Two of these lock the length of each lower leg on a walking trainer, and together they must stop 2 kN along the leg. Measured from the sliding face of an aluminium bar, each passes through an 8 mm plate and then a 6 mm nut, both with 3.1 mm holes, and enters the bar by 2.5 mm, in 3.1 mm holes 3 mm deep that repeat every 5 mm. A leaf spring pushes on the outer end with 10 N, and the nut draws back 3 mm to free the bar. If the bar stops between two holes, the clamp must still close without crushing anything. Yearly need: 200.

The stack gives the length under the head: 6 + 8 + 2.5 = 16.5 mm. A 3 mm shank slides in the 3.1 mm holes. Each pin takes 1 kN, which is 1,000 / 7.07 = 141 MPa of shear. In the bar, about 2.2 mm of full diameter bear on the hole, so the aluminium sees 1,000 / (3 × 2.2) = 152 MPa.

The head, 5 mm across and 1.5 mm thick, gives the leaf something to press on and lets the nut pull the pin out. The pin is not fixed in the nut. One that misses its hole slides back against the leaf, takes none of the clamp's force, and snaps in at the next step. A 0.3 mm chamfer on the tip helps it find the hole.

I turn it from stainless 420 and harden it, because its tip scrapes along the bar.

CAD program (CadQuery, mm):

```python
"""Shank lock pin. The origin is under the head, on the nut's outer face, and Z points to the tip; the bar's sliding face is at z = 14."""

import cadquery as cq

NUT_T = 6
LOCK_PIN = 3
LOCK_BITE = 2.5
LOCK_HEAD = (5, 1.5)
CARRIER_T = 8

LOCK_PIN_L = {"thigh": NUT_T + LOCK_BITE, "shank": NUT_T + CARRIER_T + LOCK_BITE}


def lock_pin(link):
    """A pin that misses its hole only slides back, takes none of the clamp's force, and snaps in within one step."""
    (head, high), length = LOCK_HEAD, LOCK_PIN_L[link]
    return (
        cq.Workplane("XY")
        .circle(head / 2)
        .extrude(-high)
        .union(cq.Workplane("XY").circle(LOCK_PIN / 2).extrude(length))
        .faces(">Z")
        .chamfer(0.3)
    )


link = "shank"

result = lock_pin(link)
```
